- Holds the small stepper that tilts a camera head, inside the head's round shell, and lets the gear mesh be set.
- Datum: the motor's axis at its front face; x forward along the shaft, y to the rear, z up.
- Motor: 35 mm square, 28 long, with a 22 mm pilot and four M3 threads on a 26 mm square.
- Its pinion, of 5 mm radius, meshes with a wheel whose axis lies at y = -13.7, z = 37.6. The distance must adjust by at least 0.5 mm either way.
- Shell: a flat pad at y = 22.5, 10 mm wide, with M3 threads at x = -33.5, z = -7 and 9. They are reached from the front.
- The hollow is a sphere of 70 mm radius about x = -19.5, y = -13.7, z = 37.6.
- Stall force at the teeth: 28 N. Yearly: 60.

The motor needs a face plate and the pad a foot, at right angles: one bend in 2 mm mild steel, laser-cut and zinc-plated.

The plate has a 22.2 mm hole for the pilot and four 3.4 mm holes. The foot runs back along the motor, 3 mm clear of it, to x = -39.5. Its screws so lie behind the motor's end, where a driver passes.

Their holes are upright slots with 0.8 mm of travel either way. The wheel stands mostly above the pinion, so that changes the gear distance by 0.75 mm. The fitter slides the bracket until the gears run freely, then tightens it.

At stall, 28 N act about 38 mm from the pad's edge. Over the foot's 29.5 mm width that gives 54 MPa, which mild steel bears easily.

The foot's lower strip is cut away up to z = -12. With the slots at their lowest, its corner would otherwise all but touch the shell.

The part in build123d (millimetres):

```python
"""Motor bracket. Carries the tilt motor, whose axis is the x axis. It slides on its slots until the pinion meshes without binding, and is then screwed tight."""

from math import cos, radians, sin
from build123d import *

BOX_T = 2
FINE_MODULE = 0.5
FINE_TEETH = (20, 140)
FINE_CENTRES = FINE_MODULE * sum(FINE_TEETH) / 2
STEPPER = 35
STEPPER_PILOT = 22
STEPPER_SCREWS = 26
TILT_MOTOR_X = 19.5
TILT_MOTOR_ANGLE = -70
MESH_TRAVEL = 0.8
CLEAR = {3: 3.4, 4: 4.5, 5: 5.5, 6: 6.6, 8: 9, 10: 11}
Z = Vector(0, 0, 1)
SIDES = (1, -1)
CUT = Mode.SUBTRACT


def polar(r, angle):
    return r * cos(radians(angle)), r * sin(radians(angle))


def corners(a, b):
    """The corners of a rectangle about the origin; two points if b is 0."""
    return [(i * a / 2, j * b / 2) for i in SIDES for j in (SIDES if b else (0,))]


def outline(points, plane=Plane.XY):
    """A sketch through (u, v) or (u, v, corner radius)."""
    with BuildSketch(plane) as sketch:
        with BuildLine():
            Polyline(*(p[:2] for p in points), close=True)
        make_face()
        for u, v, r in (p for p in points if len(p) == 3):
            fillet(sketch.vertices().sort_by_distance((u, v, 0))[0], r)
    return sketch.sketch


def bent(points, t, r, plane):
    """The section of a bent sheet: one face runs through the points, the metal lies to their left, and r is the inside radius."""
    ways = [(Vector(*b) - Vector(*a)).normalized() for a, b in zip(points, points[1:])]
    near, far = [], []
    for k, p in enumerate(points):
        a, b = ways[max(k - 1, 0)], ways[min(k, len(ways) - 1)]
        q = Vector(*p) + Z.cross(a + b) * (t / (1 + a.dot(b)))
        turn = a.cross(b).Z
        near.append((*p, r + t * (turn > 0)) if abs(turn) > 1e-6 else p)
        far.append((q.X, q.Y, r + t * (turn < 0)) if abs(turn) > 1e-6 else (q.X, q.Y))
    return outline(near + far[::-1], plane)


def block(x, y, z, mode=Mode.ADD):
    with Locations((sum(x) / 2, sum(y) / 2, sum(z) / 2)):
        Box(*(abs(b - a) for a, b in (x, y, z)), mode=mode)


def pierce(plane, points, d, depth):
    """Round holes at points of a plane, so deep to both sides of it."""
    with Locations(*(plane.location * Pos(*p) for p in points)):
        Cylinder(d / 2, 2 * depth, mode=CUT)


TILT_PINION = polar(FINE_CENTRES, TILT_MOTOR_ANGLE)
MOTOR_BRACKET_Y = TILT_PINION[0] + STEPPER / 2 + 5
MOTOR_BRACKET_SCREWS = [(-14, TILT_PINION[1] + v) for v in (-7, 9)]

back, end = MOTOR_BRACKET_Y - TILT_PINION[0], -20 - TILT_MOTOR_X
with BuildPart() as part:
    extrude(bent([(BOX_T, -STEPPER / 2), (BOX_T, back), (end, back)], BOX_T, BOX_T, Plane.XY), STEPPER / 2, both=True)
    block((end, BOX_T), (STEPPER / 2 - 1, back), (-STEPPER / 2, -12), CUT)
    pierce(Plane.YZ, [(0, 0)], STEPPER_PILOT + 0.2, BOX_T)
    pierce(Plane.YZ, corners(STEPPER_SCREWS, STEPPER_SCREWS), CLEAR[3], BOX_T)
    with BuildSketch(Plane.XZ.offset(-back)):
        with Locations(*((x - TILT_MOTOR_X, z - TILT_PINION[1]) for x, z in MOTOR_BRACKET_SCREWS)):
            SlotCenterToCenter(2 * MESH_TRAVEL, CLEAR[3], rotation=90)
    extrude(amount=BOX_T, mode=CUT)

result = part.part
```
